Needed: 400 lids a year for the cable box on a robot's elbow, open to welding sparks from all sides.

Measure from the top of the box's steel floor. The floor's corners are at (−75, −282), (76, −282) and (137, 60), in x and y. Its rear edge is folded up as a wall, inner face at y 66.5 and 105 high, with a 5 mm radius in the bend. Four M5 threads in the floor, each with a tube 103 long standing on it, lie at (−60, −254), (64, −254), (116, 50) and (−60, 50).

A 44 mm cable harness inside rises to 81. The front, at y −282, carries a service socket: plate 112 wide and 84 high, body through a 40 mm hole, four M8 screws at 90 × 62 with nuts inside. Its 6 mm lead branches off the harness in the box. The lid must lift off without disturbing the harness.

The floor already closes the rear, so the lid needs only a top and three walls. That makes one 2 mm DC01 blank with three folds, which lifts straight off over the harness. The socket's lead comes up with it, so leave 150 mm of slack in the box, or it pulls on the harness.

Its height is 105 mm, level with the rear wall; the tubes then just fill the 103 mm under the top, and the four long M5 screws can't dent it. The walls stand on the floor, flush with its edges. One side runs aslant, as the floor does. At the rear the lower corner of each side wall is rounded at 6 mm, to clear the floor's bend.

The socket sits at mid-height, at x 0, with about 10 mm of wall above and below its plate.

The two front corners are welded shut and ground to a round of 4 mm. Left open, with walls no longer than their folds, each would be a slit almost 3 mm wide down the lid's full height, and the box stands among welding sparks. In the blank the front and side walls run about 2 mm past their folds there, so that their inner edges meet for the weld.

The side walls run back to within 0.5 to 1.2 mm of the rear wall, and their rounded corners stay within 1.5 mm of its bend. Walls 1 mm shorter, with a square notch over the bend, would leave slits of up to 2.2 mm and a hole of about 7 × 6 mm on each side. The lid needs some play there to lift off, so a fine spark can still get in, and the box isn't watertight.

CAD program (FreeCAD, mm):

```python
"""Elbow box hood. z = 0 is its top, 105 above the top of the box's floor; x and y are as on the floor."""

import math

import FreeCAD as App
import Part
from FreeCAD import Vector

UP = Vector(0, 0, 1)
CLEAR = {5: 5.5, 8: 9}


def corners_of(wide, high, at=(0, 0)):
    return [(at[0] + i * wide / 2, at[1] + j * high / 2) for i, j in ((-1, -1), (1, -1), (1, 1), (-1, 1))]


def fold_section(high, t, lap=0):
    """The section of a folded wall, x outwards from the edge of the flat top; lap: how far it runs back into the top."""
    back = [Vector(0, 0, -t), Vector(0, 0, 0)]
    if lap:
        back[1:1] = [Vector(-lap, 0, -t), Vector(-lap, 0, 0)]
    outer = Part.Arc(Vector(0, 0, 0), Vector(1.2 * t, 0, -0.4 * t), Vector(2 * t, 0, -2 * t)).toShape()
    wall = Part.makePolygon([Vector(2 * t, 0, -2 * t), Vector(2 * t, 0, -high), Vector(t, 0, -high), Vector(t, 0, -2 * t)])
    inner = Part.Arc(Vector(t, 0, -2 * t), Vector(0.6 * t, 0, -1.2 * t), Vector(0, 0, -t)).toShape()
    return Part.Face(Part.Wire([outer] + wall.Edges + [inner] + Part.makePolygon(back).Edges))


def along(start, way):
    """A frame at start with y along way, x outwards and z up."""
    return App.Placement(start, App.Rotation(UP, math.degrees(math.atan2(way.y, way.x)) - 90)).toMatrix()


def folded_wall(a, b, high, t):
    """A wall folded down from the edge a-b of the top."""
    edge = b - a
    return fold_section(high, t, t).extrude(Vector(0, edge.Length, 0)).transformed(along(a, edge))


def welded_corner(a, b, c, high, t):
    """What closes the corner between two folded walls, ground round: the section of their folds, turned about z."""
    angle = math.degrees((b - a).getAngle(c - b))
    return fold_section(high, t).revolve(Vector(0, 0, 0), UP, angle).transformed(along(b, b - a))


SOCKET_SCREWS = corners_of(90, 62)  # x and z from the middle of the front
BOX_BACK = 66
HOOD_PLAN = [Vector(-71, BOX_BACK, 0), Vector(-71, -278, 0), Vector(73, -278, 0), Vector(134, BOX_BACK, 0)]
HOOD_HIGH = 105
HOOD_T = 2
HOOD_SCREWS = [(-60, -254), (64, -254), (116, 50), (-60, 50)]
HOOD_FRONT = Vector(0, HOOD_PLAN[1].y - 2 * HOOD_T, -HOOD_HIGH / 2)

top = Part.Face(Part.makePolygon(HOOD_PLAN + HOOD_PLAN[:1])).extrude(Vector(0, 0, -HOOD_T))
walls = [folded_wall(a, b, HOOD_HIGH, HOOD_T) for a, b in zip(HOOD_PLAN, HOOD_PLAN[1:])]
# the two front corners, shut against sparks
corners = [welded_corner(a, b, c, HOOD_HIGH, HOOD_T) for a, b, c in zip(HOOD_PLAN, HOOD_PLAN[1:], HOOD_PLAN[2:])]
hood = top.multiFuse(walls + corners).removeSplitter()

# the side walls' lower rear corners, over the floor's bend
lowest = [e for e in hood.Edges if abs(e.CenterOfMass.z + HOOD_HIGH) < 0.01]
hood = hood.makeFillet(6, sorted(lowest, key=lambda e: e.CenterOfMass.y)[-2:])

inwards = Vector(0, 1, 0)
holes = [Part.makeCylinder(40 / 2, HOOD_T + 2, HOOD_FRONT - inwards, inwards)]
for x, y in HOOD_SCREWS:
    holes.append(Part.makeCylinder(CLEAR[5] / 2, HOOD_T + 2, Vector(x, y, -HOOD_T - 1)))
for x, z in SOCKET_SCREWS:
    holes.append(Part.makeCylinder(CLEAR[8] / 2, HOOD_T + 2, HOOD_FRONT + Vector(x, -1, z), inwards))
hood = hood.cut(holes)

result = hood
Part.show(result)
```
